- Gathers the light of one LED in a toy robot's torch and throws it forward.
- Datum: the torch's axis; z = 0 is the front face of the web on which the reflector stands.
- LED: 5 mm in diameter, on the axis. It comes through the web and ends at z = 6.1.
- Lens: lies flat across the front, with its rear face at z = 15.2, and clamps the reflector against the web.
- Bezel: surrounds the front with a bore of 33.0 mm, which widens toward the web.
- Needs a bright mirror finish inside; a broad play beam is enough.
- No load but the clamping; indoor use.
- Production: 100,000 a year, one in each robot.

A mirror surface at toy cost means a smooth moulding with a thin metal coat. ABS takes metallising well, and a polished core gives the bowl its gloss.

The bowl opens from the LED's hole to 30 mm at the lens. Its section is a plain arc: a parabola would throw a tighter beam, which a toy does not need. The wall is about 1.3 mm at mid-depth.

The foot stands on the web round a 5.4 mm hole, which clears the LED by 0.2 mm a side. The rim, 32.8 mm across and 1.1 mm thick, centres the bowl in the bezel and gives the lens a flat seat at z = 15.2.

The gate sits on a flat of the rim, 15.75 mm from the axis. Its stub then has 0.75 mm before the bore, and the mirrored surface stays unmarked.

The part in FreeCAD (millimetres):

```python
"""Reflector."""

import math

import FreeCAD as App
import Part
from FreeCAD import Vector

lens_r = 15.4
lens_z = 15.2
gate_flat = lens_r + 0.35  # on the rims of lens and reflector: it keeps the gate's vestige off the bezel's bore


def make_reflector():
    inside = Part.Arc(Vector(2.8, 0, 1.2), Vector(10, 0, 6.6), Vector(lens_r - 0.4, 0, lens_z)).toShape()
    rim = Part.makePolygon([
        Vector(lens_r - 0.4, 0, lens_z),
        Vector(lens_r + 1, 0, lens_z),
        Vector(lens_r + 0.95, 0, lens_z - 1.1),
        Vector(lens_r + 0.5, 0, lens_z - 1.1),
    ])
    outside = Part.Arc(Vector(lens_r + 0.5, 0, lens_z - 1.1), Vector(11, 0, 5.8), Vector(4.2, 0, 0.5)).toShape()
    foot = Part.makePolygon([Vector(4.2, 0, 0.5), Vector(4.1, 0, 0), Vector(2.7, 0, 0), Vector(2.8, 0, 1.2)])
    profile = Part.Face(Part.Wire([inside, *rim.Edges, outside, *foot.Edges]))
    reflector = profile.revolve(Vector(0, 0, 0), Vector(0, 0, 1), 360)

    # the gate's flat, with 1 degree of draft
    z0, z1 = lens_z + 1, -1
    drafted = gate_flat - (z0 - z1) * math.tan(math.radians(1))
    side = Part.makePolygon([
        Vector(-20, -20, z1),
        Vector(drafted, -20, z1),
        Vector(gate_flat, -20, z0),
        Vector(-20, -20, z0),
        Vector(-20, -20, z1),
    ])
    return reflector.common(Part.Face(side).extrude(Vector(0, 40, 0)))


result = make_reflector()
Part.show(result)
```
